Three switches of a small robot must face upward beside its right-hand rail, between two wheels. Take a point on the rail's vertical outer face: two M3 bolts pass 8 mm ahead of it and 8 mm behind. The rail reaches 15 mm above and below. Tyres 106 mm across run from 3 to 56 mm outside the face, with axles 120 mm ahead and 60 mm behind, both 49 mm below. The switches are a stop button (16 mm hole, 30 mm head, 34 mm deep, pressed with up to 100 N), a start button (12 mm hole, 14 mm flange) and a snap-in rocker (19.2 x 13 mm opening, 21 x 15 mm bezel, panel up to 2.5 mm). Nothing may reach beyond the tyres. One per robot, at 100 robots a year.

A hand on the stop button sets the strength. The button sits 29 mm outside the rail, so 100 N bends the shelf by 2.9 N m. The weakest section is the upright leg at its bolt holes: 55.2 of its 62 mm width remain, 2.5 mm thick, and see 2900/57.5 = 50 MPa. 5052-H32 yields at 193, and 2.5 mm is the most that the rocker snaps into.

The panel is one angle, laser-cut, bent once and anodised. Its shelf lies 26 mm above the bolts. The stop button's tags then end 8 mm below bolt height, and still clear the rear tyre, which falls away there. The shelf reaches 46 mm out, 10 less than the tyres, so a wall meets rubber first.

The upright leg runs down to 13 mm below the bolts. Its foot bears on the rail when the button is pressed, and the bolts share 2.9 N m/13 mm = 220 N.

The stop button stands apart at the rear end, 26.7 mm from the start button, so its head clears the other's flange by 4.7 mm. The outer corners are rounded to 16 mm.

CAD program (build123d, mm):

```python
"""Switch panel. A shelf on the right rail's outer face; x points to the rear, y away from the rail, z up.

The origin lies in that face, level with the shelf's top: 135 mm ahead of the point between the bolts and 26 mm above it.
PANEL_Y and the switches' y count from the robot's middle, 80 mm inside the face; RAIL_Z and PANEL_Z count from the floor.
"""

from build123d import *

TUBE = 30
TUBE_R = 2
WIDTH = 160
RAIL_Z = 102
ROSE_PITCH = 60  # from one group of bolt holes in the rail to the next
ROSE_R = 8
CLEAR = 3.4  # clearance hole for M3
HALF = TUBE / 2
RAIL_BOTTOM = RAIL_Z - HALF
ROSE_X = [HALF + k * ROSE_PITCH for k in range(4)]
SIDES = (-1, 1)
PANEL_X = (95, 157)  # on the right rail, between the tyres and inside their outer faces; its switches face up
PANEL_Y = 126
PANEL_T = 2.5  # also its bend radius
PANEL_Z = 128
PANEL_FOOT = RAIL_BOTTOM + TUBE_R
PANEL_CORNER = 16
PANEL_BOLTS = [ROSE_X[2] + i * ROSE_R for i in SIDES]
STOP_AT, START_AT, ROCKER_AT = (143, 109), (117, 115), (110, 97)
X = Vector(1, 0, 0)
Y = Vector(0, 1, 0)


def holes(points, d=CLEAR):
    with BuildSketch() as sketch:
        with Locations(*points):
            Circle(d / 2)
    return sketch.sketch


def angle_section(a, b, t, radius=0):
    """Legs a along x and b along y, the outer corner at the origin; with a radius, it is bent from sheet."""
    with BuildSketch() as sketch:
        Polygon((0, 0), (a, 0), (a, t), (t, t), (t, b), (0, b), align=None)
        if radius:
            fillet(sketch.vertices().sort_by_distance((0, 0))[0], radius + t)
            fillet(sketch.vertices().sort_by_distance((t, t))[0], radius)
    return sketch.sketch


reach = PANEL_Y - WIDTH / 2
with BuildPart() as panel:
    extrude(Plane((PANEL_X[1], 0, 0), x_dir=Y, z_dir=-X) * angle_section(reach, PANEL_Z - PANEL_FOOT, PANEL_T, PANEL_T), PANEL_X[1] - PANEL_X[0])
    fillet(panel.edges().filter_by(Axis.Y).group_by(Axis.Z)[0], 4)
    fillet(panel.edges().filter_by(Axis.Z).group_by(Axis.Y)[-1], PANEL_CORNER)
    extrude(Plane.XZ * holes([(x, RAIL_Z - PANEL_Z) for x in PANEL_BOLTS]), -PANEL_T, mode=Mode.SUBTRACT)
    with BuildSketch(Plane.XY.shift_origin((0, -WIDTH / 2, 0))):
        add(holes([STOP_AT], 16.2))
        add(holes([START_AT], 12.2))
        with Locations(ROCKER_AT):
            Rectangle(19.2, 13)
    extrude(amount=-PANEL_T, mode=Mode.SUBTRACT)

result = panel.part
```
